An ultrasonic sensor forms the eyes of a small robot. This part holds it behind the face panel. Depths are from the panel's front, heights from its lower edge, widths from the centre line.
- Two M3 screws stick out backwards 29 mm either side, 65.2 mm up. The nuts already on them end at a depth of 7 mm.
- The sensor's board is 45 x 20 mm, centred 82.5 mm up, and its front must lie at a depth of 10 mm. It has holes for M1.6 bolts at 40 x 16.5 mm.
- On its front are two cans, 16 mm across and 13 mm either side, and between them near the top a crystal 10 mm wide and 3.5 mm high.
- It must stay hidden behind the panel, which is 80 mm wide and 95 mm high.
- It carries the sensor, about 9 g, and the push and pull of its plug. 400 a year.

From the nuts to the sensor's board is exactly 3 mm, so one 3 mm MDF plate, cut by laser, sets the depth with no spacers.

A bar 10 mm wide joins the two M3 screws. Two prongs rise from it to 93.5 mm and stay below the panel's top edge. The middle between them is open for 32 mm, because the crystal stands 3.5 mm proud and would otherwise hold the board off.

Each prong runs from 16 to 25.5 mm off the centre line and carries two 1.8 mm bolt holes. The cans cut into the prongs, so I take out 16.4 mm circles there, which leaves 4.3 mm at the narrowest place. That is plenty for 9 g. Pushing the plug on presses the board against the prongs; only pulling it off loads the small bolts.

The model, in CadQuery:

```python
"""Sensor mount. A fork behind the face panel: the sensor's board lies flat on its prongs.

x from the centre line, y up from the panel's lower edge. z = 0 is the back, at a depth of 10, where the board lies; z runs forward.
"""

import cadquery as cq

SHEET = 3                                   # MDF, painted red before it is cut
M3_HOLE = 3.2
M1_6_HOLE = 1.8
EYE_X, EYE_Z, EYE_HOLE = 13, 82.5, 16.4     # passes the 16 mm transducers
WINDOW_Z = 37.7
MOUNT_W = 58
MOUNT_H = 55
SENSOR_HOLES = (40, 16.5)
FORK_BAR, FORK_IN, FORK_OUT, FORK_TOP, FORK_R = 10, 16, 25.5, 93.5, 2   # bar on the two M3 screws; prongs' inner and outer edges, top and corner radius
LEFT, RIGHT = -1, 1                         # as seen from the front
SIDES = (LEFT, RIGHT)


def row(count, pitch):
    """Even places about the middle."""
    return [(k - (count - 1) / 2) * pitch for k in range(count)]


MOUNTS = [(x, WINDOW_Z + z) for x in row(2, MOUNT_W) for z in row(2, MOUNT_H)]
UPPER_MOUNTS = MOUNTS[1::2]
SENSOR_BOLTS = [(x, EYE_Z + z) for x in row(2, SENSOR_HOLES[0]) for z in row(2, SENSOR_HOLES[1])]

bar_y = UPPER_MOUNTS[0][1]

prongs = (
    cq.Workplane("XY")
    .center(0, (bar_y + FORK_TOP) / 2)
    .rarray(FORK_IN + FORK_OUT, 1, 2, 1)
    .rect(FORK_OUT - FORK_IN, FORK_TOP - bar_y)
    .extrude(SHEET)
    .edges("|Z")
    .fillet(FORK_R)
)

result = (
    cq.Workplane("XY")
    .center(0, bar_y)
    .slot2D(MOUNT_W + FORK_BAR, FORK_BAR)
    .extrude(SHEET)
    .union(prongs)
    .faces(">Z")
    .workplane(origin=(0, 0, 0))
    .pushPoints([(s * EYE_X, EYE_Z) for s in SIDES])
    .hole(EYE_HOLE)
    .pushPoints(UPPER_MOUNTS)
    .hole(M3_HOLE)
    .pushPoints(SENSOR_BOLTS)
    .hole(M1_6_HOLE)
)
```
